On top of a robot's mast a small box clamps round a level stainless tube, 35 across. Its front half holds a camera; yours is the rear half, which closes the box and houses a Wi-Fi antenna, 30 x 70, stuck inside the roof.

Measure from the middle of the tube's axis. The halves meet in the upright plane through that axis. The front half is 145 wide and 80 high, and has M4 inserts, 8 deep from the joint, at 64 to each side and 32 up and down. Two rubber strips are wound on the tube, 2 thick, from 61.5 to 71.5 to each side. In the middle of the tube's rear there is a 6 mm hole.

The camera's aim mustn't drift when the box is knocked. Nothing behind limits its depth. 50 a year, painted.

Radio has to get out, so metal is ruled out. For 50 a year I sinter the half in PA12, which lets me build the clamp, bosses and peg into one shell. It is 75 deep, with 3 mm sides and roof, a 5 mm back, and outer edges rounded by 4.

Saddles at both sides are bored 38.2 for a tube that measures 39 over its rubber. Closing the box squeezes each strip by 0.4, which grips without marking the tube.

Friction alone could let the box turn when it is knocked. A 12 mm post therefore runs from the back wall to the tube, and ends in a tapered peg that enters the 6 mm hole.

Held by the back wall alone, the post would break. Without the rubber's grip, a knock of 50 N on the back, 75 from the axis, puts 227 N on the peg at 16.5; at the post's root, 53.5 further back, that would bend it with 72 MPa, and PA12 breaks at about 48. A 4 mm cross wall therefore carries the post close to the tube, from 20 to 24 behind the axis. It runs from side to side and from the floor to 10 above the axis, which leaves 27 under the roof for the antenna to go in. The knock then bends the peg most at its own root, with 13 MPa.

A straight 5.6 peg would have 0.2 of play each way, and let the camera tilt by 0.7° up or down. Mine tapers from 5.6 at its tip to 6.4 at its root. In the hole's mouth it is 6.3 across, so the screws wedge it into the steel's edge, even if sintering leaves it 0.2 thin.

Four bosses line up with the inserts. Their screw heads sit deep, 8 from the joint, so an M4 x 16 screw fills the 8 mm insert exactly.

The model, in build123d:

```python
"""Crown rear."""

from build123d import *

LEFT, RIGHT = SIDES = (-1, 1)
UP = (0, 0, 1)
ASTERN = (1, 0, 0)
UNDER_TOP = (Align.CENTER, Align.CENTER, Align.MAX)
CLEAR = {3: 3.4, 4: 4.5, 5: 5.5, 6: 6.6, 8: 9}  # clearance holes, ISO 273
MAST_D = 35
CROWN = (150, 145, 80)
CROWN_WALL = 3
CROWN_R = 4
CROWN_BOSSES, PEG_D, SADDLE_STRIP, SQUEEZE = (128, 64), 6, (10, 2), 0.2


def at(point, z_dir=UP, x_dir=None):
    return Location(Plane(point, x_dir=x_dir, z_dir=z_dir))


def grid(length, width, x=0, y=0):
    return [(x + i * length / 2, y + j * width / 2) for i in (-1, 1) for j in (-1, 1)]


def bores(places, d, depth):
    """Holes from these places down their z, in the part that is open."""
    with Locations(*places):
        Cylinder(d / 2, depth, align=UNDER_TOP, mode=Mode.SUBTRACT)


def crown_half(way):
    """Half of the box round the tube: way is -1 for the front, 1 for the rear. The halves close on each other, and squeeze two rubber strips."""
    length, width, height = CROWN
    with BuildPart() as part:
        Box(length, width, height)
        fillet(part.edges(), CROWN_R)
        Box(length - 10, width - 2 * CROWN_WALL, height - 2 * CROWN_WALL, mode=Mode.SUBTRACT)
        with BuildSketch(Plane.YZ):  # screw bosses
            with Locations(*grid(*CROWN_BOSSES)):
                Circle(6.5)
        extrude(amount=length / 2 - CROWN_R, both=True)
        with Locations(*[at((0, s * (width / 2 - 1), 0), (0, s, 0)) for s in SIDES]):  # saddles
            Cylinder(MAST_D / 2 + 6, 12, align=UNDER_TOP)
        bores([at((0, width, 0), (0, 1, 0))], MAST_D + 2 * SADDLE_STRIP[1] * (1 - SQUEEZE), 2 * width)
        split(bisect_by=Plane((0, 0, 0), z_dir=(way, 0, 0)))  # the joint between the halves
    return part.part


CROWN_SCREW_X = 8
CROSS_WALL = (20, 4, 10)  # its distance behind the tube's axis, its thickness, and its top above the axis

with BuildPart() as part:
    add(crown_half(1))
    with Locations(at((CROWN[0] / 2 - 1, 0, 0), ASTERN)):  # a post from the back wall to the tube
        Cylinder(6, CROWN[0] / 2 - MAST_D / 2 - 1.5, align=UNDER_TOP)
    with Locations(at((MAST_D / 2 + 1, 0, 0), ASTERN)):  # its peg wedges in the tube and keeps the box level; 0.5 of it lies in the post
        Cone(PEG_D / 2 - 0.2, PEG_D / 2 + 0.25, 5, align=UNDER_TOP)
    with Locations((CROSS_WALL[0], 0, CROSS_WALL[2])):  # carries the post close to the tube, and reaches into sides and floor
        Box(CROSS_WALL[1], CROWN[1] - CROWN_WALL, CROSS_WALL[2] + (CROWN[2] - CROWN_WALL) / 2, align=(Align.MIN, Align.CENTER, Align.MAX))
    with Locations(*[at((CROWN[0] / 2, y, z), ASTERN) for y, z in grid(*CROWN_BOSSES)]):
        CounterBoreHole(CLEAR[4] / 2, 4, CROWN[0] / 2 - CROWN_SCREW_X)

result = part.part
```
